- Closes the outer end of an oval air cylinder, 42 × 22 mm, in a sliding gripper jaw. It is also the jaw's stop against a fixed piston.
- Datum: the jaw's end seat and the cylinder's axis.
- Jaw end: 49.6 mm wide, from 14.5 mm below the axis to 13.3 mm above. Four M3 threads on 39.5 × 19.5 mm.
- A finger pad crosses the lower edge: 37 mm wide at 14.5 mm below the axis, narrowing to 33 mm at 12.5 mm below.
- With the jaw shut, the piston's face is 5.5 mm inside the seat. A 13 mm hexagon nut stands 6.5 mm out from that face, on the axis, and delivers air.
- Up to 6 mm is free outside the seat.
- 8 bar, airtight; repeated stops with 593 N of piston force; 5 to 90 °C.
- 900 a year.

The nut reaches 1 mm past the jaw's seat, so a flat lid won't fit. I mill the cap from C45 flat bar as a 4 mm plate with a 5.5 mm spigot, whose end meets the piston.

A 36 × 17 mm hollow, 7.5 mm deep, clears the nut by 1 mm. It also gives the incoming air 550 mm² to push on while the spigot still rests on the piston. The floor left is 2 mm: at 8 bar, 0.8 × 17² / (2 × 2²) = 29 MPa.

The spigot has 0.05 mm of play a side and an O-ring groove 1.15 mm deep. Four M3 screws share 820 × 0.8 = 656 N of air force, 164 N each. Their heads sit in 3 mm counterbores, flush with the outside. The lower edge is cut away round the finger pad with a 0.1 mm gap.

The model, in FreeCAD:

```python
"""End cap. The plate stands on z = 0, the jaw's seat, and its spigot reaches down into the cylinder.
The cylinder's axis is z, which points out of the jaw; what is above the axis in the jaw lies toward +y here."""

import FreeCAD as App
import Part
from FreeCAD import Vector

STROKE = 30
FLOOR = 40.5
LEAD = 0.3
CLEAR = {2.5: 2.9, 3: 3.4, 4: 4.5, 6: 6.6}
HEAD_ROOM = {2.5: 5, 3: 6, 4: 8}  # ISO 4762 heads
CHANNEL_HALF = 25
SIDE_PLAY = 0.2
JAW_IN, JAW_OUT, JAW_FACE, JAW_BACK = 25.5, 83, 12.5, FLOOR - SIDE_PLAY
JAW_HALF = CHANNEL_HALF - SIDE_PLAY
PAD_HALF = 15.5
PAD_R = 3
CAP_T = 4
CAP_SEAM = 14.5
CAP_GAP = 0.1
CAP_SCREWS = (39.5, 19.5)
CAP_SUNK = 3
CAP_SEAT = JAW_OUT - CAP_T
AXIS_Z, OVAL, JAW_WALL, PISTON_T = 27, (42, 22), 11, 7
BORE_FLOOR = JAW_IN + JAW_WALL
PISTON_IN = BORE_FLOOR + STROKE
PISTON_OUT = PISTON_IN + PISTON_T
SPIGOT, SPIGOT_PLAY, CAP_HOLLOW = CAP_SEAT - PISTON_OUT, 0.05, (36, 17, 7.5)
GLAND = {1: (0.8, 1.4), 1.5: (1.2, 2.1)}  # static O-ring's cord: depth and width of its groove


def grid(pitch):
    return [(i * pitch[0] / 2, j * pitch[1] / 2) for i, j in ((1, 1), (-1, 1), (-1, -1), (1, -1))]


def counterbored(d, sunk, depth, x, y, z):
    head = Part.makeCylinder(HEAD_ROOM[d] / 2, sunk, Vector(x, y, z - sunk))
    shank = Part.makeCylinder(CLEAR[d] / 2, depth, Vector(x, y, z - depth))
    return head.fuse(shank)


def oval(z, height, less=0, size=OVAL):
    r = size[1] / 2 - less
    c = (size[0] - size[1]) / 2
    wire = Part.Wire([
        Part.LineSegment(Vector(-c, -r, z), Vector(c, -r, z)).toShape(),
        Part.Arc(Vector(c, -r, z), Vector(c + r, 0, z), Vector(c, r, z)).toShape(),
        Part.LineSegment(Vector(c, r, z), Vector(-c, r, z)).toShape(),
        Part.Arc(Vector(-c, r, z), Vector(-c - r, 0, z), Vector(-c, -r, z)).toShape(),
    ])
    return Part.Face(wire).extrude(Vector(0, 0, height))


def pad_end(gap=0):
    """The finger pad's section where it crosses the cap's lower edge: y across the jaw, z up from the pad's face, the cylinder's axis at AXIS_Z."""
    root, rise = PAD_HALF + PAD_R + gap, CAP_SEAM + gap - JAW_FACE
    return [(-root, -1), (root, -1), (root, JAW_FACE), (root - rise, JAW_FACE + rise), (rise - root, JAW_FACE + rise), (-root, JAW_FACE)]


def cap_plate():
    plate = Part.makeBox(2 * JAW_HALF, JAW_BACK - JAW_FACE, CAP_T, Vector(-JAW_HALF, JAW_FACE - AXIS_Z, 0))
    points = [Vector(y, z - AXIS_Z, 0) for y, z in pad_end(CAP_GAP)]
    pad = Part.Face(Part.makePolygon(points + points[:1])).extrude(Vector(0, 0, CAP_T))
    return plate.cut(pad)


depth, width = GLAND[1.5]
cap = oval(-SPIGOT, SPIGOT, SPIGOT_PLAY)
cap = cap.makeChamfer(LEAD, [e for e in cap.Edges if abs(e.CenterOfMass.z + SPIGOT) < 1e-4])
groove_z = -SPIGOT / 2 - width / 2
cap = cap.cut(oval(groove_z, width, -1).cut(oval(groove_z, width, depth)))
cap = cap.fuse(cap_plate()).removeSplitter()
cap = cap.cut(oval(-SPIGOT, CAP_HOLLOW[2], size=CAP_HOLLOW))
for x, y in grid(CAP_SCREWS):
    cap = cap.cut(counterbored(3, CAP_SUNK, CAP_T, x, y, CAP_T))

result = cap.removeSplitter()
Part.show(result)
```
